- Keeps the two ball bearings of a small pinion shaft in a robot's wrist. A spring and the gear's thrust push them outward with up to 80 N.
- Datum: the flat wrist face, on the pinion's axis.
- The outer bearing ends flush with the face. It is 16 mm across, and its inner ring is 10.6 mm.
- The shaft's 10.4 mm neck passes through. Pinion teeth, 27 mm across, begin 7 mm above the face. A large gear sweeps over the area from 7.5 mm up.
- A round housing wall of 90 mm bore surrounds the space, centred 36.5 mm to one side, with a 29 mm pocket in it round the pinion. Toward that centre, a shaft seal comes within 13 mm of the pinion's axis.
- The wrist face may be tapped where there is room.
- Runs in grease. 300 a year.

It must press on the outer ring only. A 13 mm hole laps 1.5 mm over the bearing all round, of which the ring's 0.3 mm edge chamfer leaves at most 1.2 mm in contact, and it stays 1.2 mm clear of the inner ring. The hole is smaller than the pinion's teeth, so the plate goes on the shaft before the bearings and stays captive there.

Space decides the outline. The seal is close on one side, so the two M3 screws stand across that direction, 17.5 mm each way. The middle has a 10 mm radius and narrows to ears of 4 mm radius, which just fit inside the housing wall.

Two millimetres of S235, laser cut and zinc plated, is enough. With 40 N at each screw, the bending moment beside the hole is about 520 N·mm. Two strips 3.5 mm wide resist it: 520 / 4.67 ≈ 110 MPa. Plate and 3 mm screw heads together stand 5 mm high, under the gears.

CAD program (CadQuery, mm):

```python
"""Bearing retainer."""

import math
import cadquery as cq

CLEAR = {3: 3.4, 4: 4.5, 5: 5.5, 6: 6.6, 8: 9, 10: 11, 12: 13.5, 16: 18}
RETAINER_T, RETAINER_BORE, RETAINER_R, RETAINER_EAR_R, RETAINER_SCREWS = 2, 13, 10, 4, [(0, 17.5), (0, -17.5)]  # captive on the pinion, behind its bearings


def bearing_retainer_blank():
    reach = RETAINER_SCREWS[0][1]
    lean = (RETAINER_R - RETAINER_EAR_R) / reach
    across = math.sqrt(1 - lean**2)
    # where the straight flanks touch the middle and the ears
    x, y = RETAINER_R * across, RETAINER_R * lean
    ear_x, ear_y = RETAINER_EAR_R * across, reach + RETAINER_EAR_R * lean
    tip = reach + RETAINER_EAR_R
    return (
        cq.Workplane("XY")
        .moveTo(x, -y)
        .threePointArc((RETAINER_R, 0), (x, y))
        .lineTo(ear_x, ear_y)
        .threePointArc((0, tip), (-ear_x, ear_y))
        .lineTo(-x, y)
        .threePointArc((-RETAINER_R, 0), (-x, -y))
        .lineTo(-ear_x, -ear_y)
        .threePointArc((0, -tip), (ear_x, -ear_y))
        .close()
        .pushPoints([(0, 0)])
        .circle(RETAINER_BORE / 2)
        .pushPoints(RETAINER_SCREWS)
        .circle(CLEAR[3] / 2)
    )


result = bearing_retainer_blank().extrude(RETAINER_T)
```
